We need the housing that joins a robot's upper arm tube to its elbow drive. Datum: the elbow's axis and the seam where the forearm begins; distances run back from the seam.

- Reducer: flange Ø170 seated at 25.5, body Ø140 to 65.5, twelve M6 screws and a 6 mm locating pin on Ø158. It goes in from the seam. A rubber seal then presses into the mouth of its recess, Ø172 and 2.5 deep.
- Behind it the drive is Ø139, then Ø122, and ends at 203.5. Cables pass beside it and turn 28 behind it.
- Arm tube: square to the axis at 172, its Ø164 flange 122 from the axis. It has a Ø90 spigot, 3 high, with eight M8 threads and an 8 mm pin hole on Ø64, and a 40 mm cable bore.
- Opposite the tube: a finned cooling plate, 94 × 190 × 9, centred at 157, on M3 screws at ±33, ±88.
- The rear end must open for service; its cover follows your outline.

The joint gives 1,200 N m at peak. 150 a year.

The shape is a hollow body with a side branch, and a solid block for it would weigh about 32 kg. I sand cast it in A356 with one core, 6 mm walls, and machine the seats. Between the reducer's seat and the flat back the metal is about 40 mm thick, which the thin walls can't feed. The foundry must set a riser on it, or it shrinks porous beside the M6 threads.

The mouth is Ø188, which leaves 8 mm round the reducer's recess. Behind it the body becomes a D, 191 across, with a flat back 122 from the axis for the cooling plate. That gives 28 mm beside the Ø122 part of the drive for cables. The back slopes 1.5° each way from its middle, as draft.

The tube's screws sit inside, on a 14 mm web: its inner face is 17 from the branch's end, and the spigot's recess takes 3. They are driven through an 80 × 162 window in the back, just wide enough for their heads on Ø64; the cooling plate then closes it. At 1,200 N m the worst screw sees 4 × 1,200 / (8 × 0.064) = 9.4 kN, which M8 can take.

The body is 258 long, and its rear rim is 11 thick for M4 cover screws.

The model, in build123d:

```python
"""Elbow housing."""

from functools import cache
from math import cos, pi, radians, sin, tan
from types import SimpleNamespace as Sizes
from build123d import *

J2_SEAM_X, UPPER_X, J3_SEAM_X, FORE_X = -142, -245, -73, 9
SEAM, PILOT, FIT, DEEP_FIT = 1.5, 3, 0.04, 0.09  # gap between links; depth and play of their pilots; play in the long bores and at the welded tubes
OUT_Z = SEAM + PILOT
LARGE = Sizes(name="Base", flange=221, flange_t=18, pcd=205, m=8, body=186, depth=45, rise=38, out=150, out_pcd=122, out_m=10,
              hub=104, hub_t=6, hub_pcd=96, hub_m=4, bore=40, tube=(37, 32), tube_flange=66, tube_pcd=56, stator=115, stack=50, winding=6.5, gap=87, rotor=72, rim=2.8, poles=28,
              case=122, case_flange=139, case_pcd=131, case_m=4, bearing=(50, 65, 7), tail=48, flats=45, brake=118, brake_l=36, brake_pcd=104, brake_m=5,
              ring=70, ring_seat=44, tube_bearing=(35, 44, 5))
MEDIUM = Sizes(**{**vars(LARGE), **dict(name="Elbow", flange=170, flange_t=14, pcd=158, m=6, body=140, depth=40, rise=30, out=118, out_pcd=96, out_m=8, stack=25)})
SMALL = Sizes(name="Wrist", flange=110, flange_t=9, pcd=102, m=4, body=90, depth=27.5, rise=21, out=76, out_pcd=62, out_m=4,
              hub=66, hub_t=4, hub_pcd=58, hub_m=3, bore=28, tube=(26.5, 22), tube_flange=52, tube_pcd=43, stator=70, stack=18, winding=5, gap=51, rotor=40, rim=2, poles=20,
              case=75, case_flange=89, case_pcd=82.5, case_m=3, bearing=(35, 47, 7), tail=34, flats=32, brake=72, brake_l=18, brake_pcd=60, brake_m=3,
              ring=48, ring_seat=31.5, tube_bearing=(25, 32, 4))
SPIGOT = 3
INPUT_T = 8
CASE_END_T = 10
RING_T = 5
READER_T = 3.4
READER_GAP = 0.3
CAP_BEARING = 8
CAP_LIP = 5
for j in (LARGE, MEDIUM, SMALL):  # stations along the axis; the housing's seam is 0, the output looks to +z
    j.seat = OUT_Z - j.rise
    j.rear = j.seat - j.depth
    j.shaft = j.rear - SPIGOT - 0.5 - INPUT_T
    j.stack_top = j.shaft - j.hub_t - j.hub_m - 2 - j.winding
    j.stack_end = j.stack_top - j.stack
    j.wall = j.stack_end - j.winding - 3
    j.case_end = j.wall - CASE_END_T
    j.brake_end = j.case_end - j.brake_l
    j.shaft_end = j.brake_end - 2.5 - RING_T
    j.cap_seat = j.shaft_end - 2
    j.tube_shoulder = j.shaft_end - READER_T - 2 * READER_GAP
    j.tube_end = j.cap_seat - CAP_BEARING - j.tube_bearing[2]
    j.cap_end = j.tube_end - CAP_LIP
    j.cap, j.cap_pilot, j.lip = j.brake_pcd + 8, j.brake_pcd - 8, j.bearing[1] - 3
BASE_FACE = Sizes(pilot=LARGE.out, pcd=LARGE.out_pcd, m=LARGE.out_m, n=12, web=20, hole=84, spot=142)
ELBOW_FACE = Sizes(pilot=MEDIUM.out, pcd=MEDIUM.out_pcd, m=MEDIUM.out_m, n=12, web=17, hole=76, spot=112)
TUBE_FACE = Sizes(pilot=90, pcd=64, m=8, n=8, web=17, hole=48, spot=79)
FORE_FACE = Sizes(pilot=70, pcd=92, m=6, n=12, web=17, hole=48, access=11)  # on the forearm, not on this housing
PIN = {4: Sizes(d=4, head=5, land=0.8, shank=3, deep=5), 6: Sizes(d=6, head=7, land=1, shank=4, deep=6), 8: Sizes(d=8, head=10, land=1.6, shank=6, deep=9)}
PIN[10], PIN_FLANK, PIN_TIP = PIN[8], 30, 15  # angles of the flanks and of the tip's taper
ROOT = Sizes(d=235, length=227, wall=7, rim=12, at=J2_SEAM_X - UPPER_X - SEAM, reach=135, branch=(198, 198), cover=20, m=4, start=0, face=BASE_FACE)
FORE_ROOT = Sizes(d=188, length=190, wall=6, rim=11, at=FORE_X - J3_SEAM_X - SEAM, reach=115, branch=(158, 158), cover=20, m=4, start=45, face=ELBOW_FACE)
ELBOW = Sizes(d=188, half=95.5, back=122, corner=48, slope=(12, 50), length=258, wall=6, rim=11, at=UPPER_X - J3_SEAM_X, reach=122, branch=(164, 164), cover=18, m=4,
              joint=MEDIUM, face=TUBE_FACE, sink=(94, 190), sink_at=-157, window=(80, 162), fins=11)
STOCK = 5
CROWN = 1.5  # draft on the housings' flat backs
FIN_H = 5
SINK_T = 4
LEDGE = 5
PITCH = {3: 0.5, 4: 0.7, 5: 0.8, 6: 1, 8: 1.25, 10: 1.5, 12: 1.75, 16: 2}
CLEAR = {3: 3.4, 4: 4.5, 5: 5.5, 6: 6.6, 8: 9, 10: 11, 12: 13.5, 16: 17.5}
TAP_DRILL = {3: 2.5, 4: 3.3, 5: 4.2, 6: 5, 8: 6.8, 10: 8.5, 12: 10.2, 16: 14}
POINT = 140  # drills' point angle
CUT, COMMON = Mode.SUBTRACT, Mode.INTERSECT
UP = (Align.CENTER, Align.CENTER, Align.MIN)


def circle_of(pcd, n, start=0):
    return [(pcd / 2 * cos(a), pcd / 2 * sin(a)) for a in (radians(start + 360 * k / n) for k in range(n))]


def corners(w, h=None, at=(0, 0)):
    return [(at[0] + a * w / 2, at[1] + b * (w if h is None else h) / 2) for a in (-1, 1) for b in (-1, 1)]


def top(z):
    return Plane.XY.offset(z)


def under(z):
    return Plane((0, 0, z), (1, 0, 0), (0, 0, -1))


def outline(points, radius=0):
    with BuildSketch() as sketch:
        Polygon(*points, align=None)
        if radius:
            fillet(sketch.vertices(), radius)
    return sketch.sketch


def oblong(w, h, radius=0, at=(0, 0)):
    with BuildSketch() as sketch:
        with Locations(at):
            RectangleRounded(w, h, radius) if radius else Rectangle(w, h)
    return sketch.sketch


def prism(sketch, z0, z1, plane=Plane.XY, mode=Mode.ADD, taper=0):
    extrude(plane.offset(z0).location * sketch, z1 - z0, dir=plane.z_dir, taper=taper, mode=mode)


def slab(x, y, z, mode=Mode.ADD):
    with Locations((min(x), min(y), min(z))):
        Box(*(abs(b - a) for a, b in (x, y, z)), align=Align.MIN, mode=mode)


def rod(d, z0, z1, at=((0, 0),), plane=Plane.XY, mode=Mode.ADD):
    with Locations(*(plane.location * Pos(u, v, min(z0, z1)) for u, v in at)):
        Cylinder(d / 2, abs(z1 - z0), align=UP, mode=mode)


def turned(profile, plane=Plane.XY, mode=Mode.ADD):
    """Revolves (radius, z) points about the plane's normal."""
    revolve(plane.location * Plane.XZ.location * outline(profile), Axis(plane.origin, plane.z_dir), mode=mode)


def holes(d, depth, at, plane):
    rod(d, 1, -depth, at, plane, CUT)


def blind(d, depth, at, plane):
    """Drilled holes that end in the drill's point."""
    holes(d, depth, at, plane)
    point = d / 2 / tan(radians(POINT / 2))
    with Locations(*(plane.location * Pos(u, v, -depth - point) for u, v in at)):
        Cone(0, d / 2, point, align=UP, mode=CUT)


def tapped(m, depth, at, plane):
    holes(m, depth, at, plane)
    blind(TAP_DRILL[m], depth + 2.5 * PITCH[m], at, plane)


def reamed(d, depth, at, plane):
    holes(d, depth, at, plane)
    blind(round(d - 0.2, 1), depth + 1, at, plane)


def lead_in(d, plane, size=0.5):
    turned([(0, 1), (d / 2 + size + 1, 1), (d / 2 - 0.5, -size - 0.5), (0, -size - 0.5)], plane, CUT)


def face_screws(face):
    return circle_of(face.pcd, face.n, 180 / face.n)


def dowel_at(pcd):
    return [(pcd / 2, 0)]


def pin_seat(m, pcd, plane):
    reamed(PIN[m].shank, PIN[m].deep + 0.5, dowel_at(pcd), plane)


def branch_axis(c):
    """z runs out along the branch from the housing's axis."""
    return Plane((0, 0, c.at), (0, 0, 1), (-1, 0, 0))


def back_face(c):
    return Plane((c.back, 0, c.sink_at), (0, 1, 0), (1, 0, 0))


def d_section(half, back, corner):
    """Round at the front, a flat back with round corners."""
    lean = half * tan(radians(CROWN))
    with BuildSketch() as sketch:
        with BuildLine():
            ThreePointArc((0, half), (-half, 0), (0, -half))
            Polyline((0, -half), (back - lean, -half), (back, 0), (back - lean, half), (0, half))
        make_face()
        fillet(sketch.vertices().group_by(Axis.X)[1], corner)
    return sketch.sketch


def cover_screws(c):
    if not hasattr(c, "back"):
        return circle_of(c.d - c.rim, 4, c.start)
    r, out = c.half - c.rim / 2, (c.corner - c.rim / 2) * cos(pi / 4) - c.corner
    return [(-r, 0), (0, r), (0, -r), *((c.back - 1 + out, side * (c.half + out)) for side in (1, -1))]


def sink_screws(c):
    return corners(c.window[0] - 14, (c.sink[1] + c.window[1]) / 2)


def branch_room(c, rows):
    """The hollow of a branch, from rows (distance from the axis, half length along the axis, half width)."""
    sections = []
    for out, long, wide in rows:
        with BuildSketch(branch_axis(c).offset(out)) as section:
            Ellipse(long, wide)
        sections.append(section.sketch)
    loft(sections, ruled=True)


def web_rows(c, face, long, wide):
    """A branch that is closed by a bolted web."""
    web, hole = c.reach - face.web, face.hole / 2 - 2
    return [(0, long, wide - 8), (web - 16, long, wide), (web - 7, long - 7, wide - 7), (web - 1.5, hole + 0.1, hole), (c.reach + 10, hole + 0.1, hole)]


def seat_profile(j):
    """The cored hole for a reducer, with its stock."""
    return [(0, 10), (j.flange / 2 - 1.5, 10), (j.flange / 2 - 1.5, j.seat + 4), (j.body / 2 - 2, j.seat + 2), (j.body / 2 - 2, j.seat - 2.6 * j.m - 4)]


def blend(part, c, radius):
    """Rounds the crotch between a housing and its branch."""
    r = max(c.branch) / 2 + 0.5
    fillet([e for e in part.edges() if e.geom_type == GeomType.BSPLINE and all(p.X < -1 and abs(Vector(p.Y, p.Z - c.at).length - r) < 8 for p in (e @ 0.3, e @ 0.7))], radius)


def finned_outside(c):
    with BuildPart() as body:
        prism(d_section(c.half, c.back, c.corner), -c.length - STOCK, -c.slope[0])
        wide = c.back + c.corner / 2
        turned([(0, -c.slope[0]), (c.d / 2 - 1, -c.slope[0]), (wide, -c.slope[1]), (wide + 20, -c.length - 20), (0, -c.length - 20)], mode=COMMON)
        rod(c.d, STOCK, -c.slope[0] - 10)
        rod(c.branch[1], 0, c.reach + STOCK, plane=branch_axis(c))
        blend(body, c, 8)
    return body.part


def finned_room(c):
    j, half, back = c.joint, c.half - c.wall, c.back - FIN_H - SINK_T - LEDGE
    neck = seat_profile(j)[-1][1]
    with BuildPart() as room:
        turned([*seat_profile(j), (half - 3, neck - 12), (half - 3, neck - 40), (0, neck - 40)])
        rows = [(neck - 6, j.body / 2 - 6, j.body / 2, c.corner), (neck - 28, half, back, c.corner - 12), (20 - c.length, half, back, c.corner - 12),
                (12 - c.length, c.half - c.rim, back, c.corner - 6), (-10 - c.length, c.half - c.rim, back, c.corner - 6)]
        loft([Pos(0, 0, z) * d_section(*row) for z, *row in rows], ruled=True)
        wide = c.branch[1] / 2 - c.wall - 1
        branch_room(c, web_rows(c, c.face, min(wide - 1, c.length + c.at - 14), wide))
    return room.part


def housing_ends(c):
    return (-c.length, 0) if hasattr(c, "joint") else (0, c.length)


def face_off(c):
    """Takes the stock off a casting's three ends."""
    slab((-c.reach, c.d), (-c.d, c.d), housing_ends(c), COMMON)


def reducer_seat(j, plane=Plane.XY):
    holes(j.flange + 2, -j.seat, [(0, 0)], plane)
    holes(j.body + DEEP_FIT, 2.6 * j.m + 12 - j.seat, [(0, 0)], plane)
    lead_in(j.body + DEEP_FIT, plane.offset(j.seat))
    tapped(j.m, 2.25 * j.m, circle_of(j.pcd, 12, 15), plane.offset(j.seat))
    pin_seat(j.m, j.pcd, plane.offset(j.seat))


def land_depth(face):
    """A bolted face carries its screws and pin on its pilot, or round it."""
    return PILOT if face.pcd < face.pilot else 0


def bolted_face(face, plane):
    holes(face.pilot + FIT, PILOT, [(0, 0)], plane)
    lead_in(face.pilot + FIT, plane)
    holes(face.hole, face.web + 3, [(0, 0)], plane)
    if face is FORE_FACE:
        tapped(face.m, 2 * face.m, face_screws(face), plane)
    else:
        rod(face.spot, -face.web, -face.web - 8, plane=plane, mode=CUT)
        holes(CLEAR[face.m], face.web + 2, face_screws(face), plane)
    pin_seat(face.m, face.pcd, plane.offset(-land_depth(face)))


def cover_plane(c):
    """The housing's open end, with the same x as the housing."""
    return top(c.length) if c in (ROOT, FORE_ROOT) else under(-c.length)


def finned_housing(c):
    outside, room = finned_outside(c), finned_room(c)
    with BuildPart() as housing:
        add(outside)
        add(room, mode=CUT)
        face_off(c)
        reducer_seat(c.joint)
        bolted_face(c.face, branch_axis(c).offset(c.reach))
        prism(oblong(c.sink[0] + 0.4, c.sink[1] + 0.4, 6.2), -FIN_H - SINK_T, 1, back_face(c), CUT)
        prism(oblong(*c.window, 6.2), -FIN_H - SINK_T - 30, 1, back_face(c), CUT)
        tapped(3, 7, sink_screws(c), back_face(c).offset(-FIN_H - SINK_T))
        tapped(c.m, 2.5 * c.m, cover_screws(c), cover_plane(c))
    return housing.part


@cache
def make_elbow_housing():
    return finned_housing(ELBOW)


result = make_elbow_housing()
```
